The payload of a rodless air cylinder, 480 N downward, rests on bearings between its piston body and a greased 32 mm bore. One bearing goes on each side of the body. Measured from the bore axis and the body's middle, the seat is a cylinder of 28.4 mm diameter and 130 mm long; it ends at a ledge 10.6 mm up and at a flat 12.5 mm down. Two 3 mm holes enter the side at axis height, 20 mm each way from the middle.

Between them sits a magnet rod that reaches 14.1 mm from the axis and has to be shut in. Pitch of up to 40 N m can act alone. Speed is up to 2 m/s; 10,000 bearings a year.

A long shell spreads the load better than rings at the ends. The shoe is 129.4 mm long and 1.65 mm thick, moulded in acetal, with a running diameter of 31.7 mm that leaves 0.15 mm to the bore all round. The two lower halves project about 2,320 mm², so 480 N gives 0.2 MPa. Pitch loads the narrower upper edges to nearly 2 MPa, and wear there needs a test.

The aluminium seat backs nearly the whole shell, so it works in compression and needs no stiffness of its own. Its inside passes 0.1 mm over the magnet and keeps it in.

Two pegs, 3.1 mm thick, press into the 3 mm holes and stop the shoe from sliding or turning. The last millimetre at each end tapers down to the seat, so that the edge doesn't scrape grease off the bore.

The model, in build123d:

```python
"""Piston shoe. A shell on the piston body's side, from under it up to the ledge; it shuts the sensing magnet in."""

from math import sqrt
from build123d import *

BORE = 32
SIDES = (1, -1)
CARRIAGE_L = 135
END_T = 2.5
BODY_HALF = CARRIAGE_L / 2 - END_T
BODY_BOTTOM = -12.5
BEARING_D, BEARING_SEAT_D, BEARING_TOP, BEARING_HALF, BEARING_LEAD = 31.7, 28.4, 10.5, BODY_HALF - 0.3, 1
BEARING_EDGE = sqrt((BEARING_SEAT_D / 2) ** 2 - BODY_BOTTOM**2)
BEARING_PEG_X, PRESS_PEG_L, PRESS_PEG_GRIP = 20, 3.4, 0.1
PEG_D = 3


def side_view(outline, axis=Axis.X):
    """A section through the axis, from its outline of (place along the axis, radius); a third number rounds that corner."""
    corners = [(along, r) if axis == Axis.X else (r, along) for along, r, *_ in outline]
    with BuildSketch(Plane.XZ) as section:
        Polygon(*corners, align=None)
        for corner, point in zip(corners, outline):
            if len(point) > 2:
                fillet(section.vertices().sort_by_distance(corner)[0], point[2])
    return section.sketch


def turned(outline, axis=Axis.X):
    """A ring or disc with that section."""
    section = side_view(outline, axis)
    with BuildPart() as ring:
        revolve(section, axis=axis)
    return ring.part


def press_peg(x, y):
    """A peg that points to -y from that place, tight in a hole of the carriage."""
    peg = (PEG_D + PRESS_PEG_GRIP) / 2
    return Plane((x, y, 0), z_dir=(0, -1, 0)) * turned([(-0.5, 0), (-0.5, peg), (PRESS_PEG_L - 0.6, peg), (PRESS_PEG_L, peg - 0.4), (PRESS_PEG_L, 0)], Axis.Z)


inner, outer, land = BEARING_SEAT_D / 2, BEARING_D / 2, BEARING_HALF - BEARING_LEAD
with BuildPart() as shoe:
    add(turned([(-BEARING_HALF, inner), (-land, outer), (land, outer), (BEARING_HALF, inner)]))
    with Locations((0, BEARING_EDGE, BEARING_TOP)):
        Box(CARRIAGE_L, BORE, BORE, align=(Align.CENTER, Align.MIN, Align.MAX), mode=Mode.INTERSECT)
    add([press_peg(x * BEARING_PEG_X, inner) for x in SIDES])

result = shoe.part
```
